This small shaft turns an encoder's code disc at up to 4500 rpm, driven by the motor through a plastic coupling. Take its front end as zero and measure rearward.

The coupling disc, 16 mm across, stops 0.5 mm ahead of zero. Its tongue, 4.09 ± 0.05 mm wide and 14 mm long, reaches back to 3.5. The tongue is sprung and must never come loose, so the flanks it touches may be out by 0.012 mm at most. It has to find its way in blind.

Two ball bearings, 8 × 16 × 5, start at 6 and 13, with a spacer between their inner rings; they are pressed on from the rear and preloaded with 15 N by a spring washer between their outer rings. The code disc's hub, with an 8.03 mm bore, sits from 18.45 to 28.95 and must run true with the bearings. A circuit board crosses at 30. The encoder is closed and dry, at up to 85 °C. Annual quantity: 10,000.

Running true matters more than strength, so bearings and hub share one ground diameter, 8 mm k5, from 7 mm to the rear end. Only the press fit holds the second inner ring against the washer, and 8.005 mm to h5 would allow 7.999 mm, which is 0.001 mm loose in a bearing bored at its limit of 8.000. At k5 the diameter is 8.001 to 8.007 mm, which always grips the bearings and still slips into the hub; the model has the middle, 8.004 mm. The shaft is turned from stainless 303, which cuts cleanly and needs no coating beside the optics.

At the front is a head 15 mm across and 5.3 mm long, large enough for the whole 14 mm tongue. Its slot is milled 4 mm wide, so the 4.09 mm tongue is always squeezed, and 4 mm deep, which leaves 0.5 mm beyond the tongue's tip. The first 2 mm flare at 30° each side and guide the tongue in.

Between head and journal a 10 mm shoulder, 0.7 mm long, touches only the first bearing's inner ring and keeps the head off the outer one. No grinding wheel leaves a sharp corner between shoulder and journal, and a radius over about 0.2 mm there would keep the bearing from seating square. So the journal has an undercut, 0.2 mm deep, from 6 to 7 mm, where the wheel runs out; the first bearing still has 4 mm of journal under its 5 mm. The end stops about 1 mm short of the board.

The part in CadQuery (millimetres):

```python
"""Encoder shaft."""

import math
import cadquery as cq

LEAD_IN = 0.5  # chamfer of seats and spigots
FLANGE_T = 10
FRAME_L = 88
BOARD_T = 1.6
SHAFT_REAR = 150.5
HOUSING_L = 45
MOUNT_H = 24
ENCODER_T = 4
ENCODER_BEARING = (8, 16, 5)
ENCODER_BEARING_Z = -7.5
COUPLING_D, COUPLING_T, TONGUE_W, TONGUE_DEPTH, COUPLING_PLAY = 16, 2, 4, 4, 0.5
MOUTH_DEPTH, MOUTH_ANGLE = 2, 30  # the slot's lead-in catches a tongue up to 9 degrees askew, and leaves the root of the sprung tongue free
STUB_HEAD_L, STUB_SHOULDER_D = 5.3, 10
STUB_FIT = 0.004  # the middle of k5, 8.001 to 8.007 mm
STUB_RELIEF_W, STUB_RELIEF_DEPTH = 1, 0.2  # undercut where the grinding wheel runs out, so that the first bearing seats square
DISC_HUB, DISC_HUB_NOSE, DISC_HUB_FLANGE = (18, 10.5), 1.8, 1.2  # the long bore holds the disc square within its reading gap
READ_GAP = 0.1
RETICLE = (5, 6, 0.5)
DETECTOR_H = 1.75
FRAME_END = FLANGE_T + FRAME_L
HOUSING_END = FRAME_END + HOUSING_L
ENCODER_Z = HOUSING_END + MOUNT_H
STUB_Z = SHAFT_REAR + COUPLING_T + 2 * COUPLING_PLAY
SENSOR_Z = ENCODER_Z + ENCODER_T
RETICLE_Z = SENSOR_Z + BOARD_T + DETECTOR_H
CODE_DISC_Z = RETICLE_Z + RETICLE[2] + READ_GAP
DISC_HUB_Z = CODE_DISC_Z - DISC_HUB_NOSE - DISC_HUB_FLANGE


def lean(height, angle):
    return height * math.tan(math.radians(angle))


def coupling_slot(z, way, turn):
    """The room of a slot for the coupling's tongue, with its lead-in, sunk from the face at z."""
    half = TONGUE_W / 2
    flank_line = [(half, z + way * TONGUE_DEPTH), (half, z + way * MOUTH_DEPTH), (half + lean(MOUTH_DEPTH, MOUTH_ANGLE), z)]
    return (
        cq.Workplane("XZ")
        .polyline([*flank_line, *[(-x, level) for x, level in flank_line[::-1]]])
        .close()
        .extrude(COUPLING_D, both=True)
        .rotate((0, 0, 0), (0, 0, 1), turn)
    )


def stepped(steps):
    """The outline of a stepped shaft, with a lead-in on every shoulder that is high enough; a very low one is all lead-in."""
    points = []
    for k, (d, z0, z1) in enumerate(steps):
        before, after = steps[k - 1][0] if k else 0, steps[k + 1][0] if k + 1 < len(steps) else 0
        points += [(d / 2 - LEAD_IN, z0), (d / 2, z0 + LEAD_IN)] if d - before > 4 else [(d / 2, z0)]
        points += [(d / 2, z1 - LEAD_IN), (d / 2 - LEAD_IN, z1)] if d - after > 4 else [(d / 2, z1 - 2 * LEAD_IN * (0 < d - after < 3 * LEAD_IN))]
    return points


STUB_SEAT = ENCODER_Z + ENCODER_BEARING_Z - STUB_Z
STUB_STEPS = [(COUPLING_D - 1, 0, STUB_HEAD_L), (STUB_SHOULDER_D, STUB_HEAD_L, STUB_SEAT), (ENCODER_BEARING[0] - 2 * STUB_RELIEF_DEPTH, STUB_SEAT, STUB_SEAT + STUB_RELIEF_W),
              (ENCODER_BEARING[0] + STUB_FIT, STUB_SEAT + STUB_RELIEF_W, DISC_HUB_Z + DISC_HUB[1] - STUB_Z)]

shaft = (
    cq.Workplane("XZ")
    .polyline([(0, 0), *stepped(STUB_STEPS), (0, STUB_STEPS[-1][2])])
    .close()
    .revolve(360, (0, 0), (0, 1))
    .cut(coupling_slot(0, 1, 90))
)

result = shaft
```
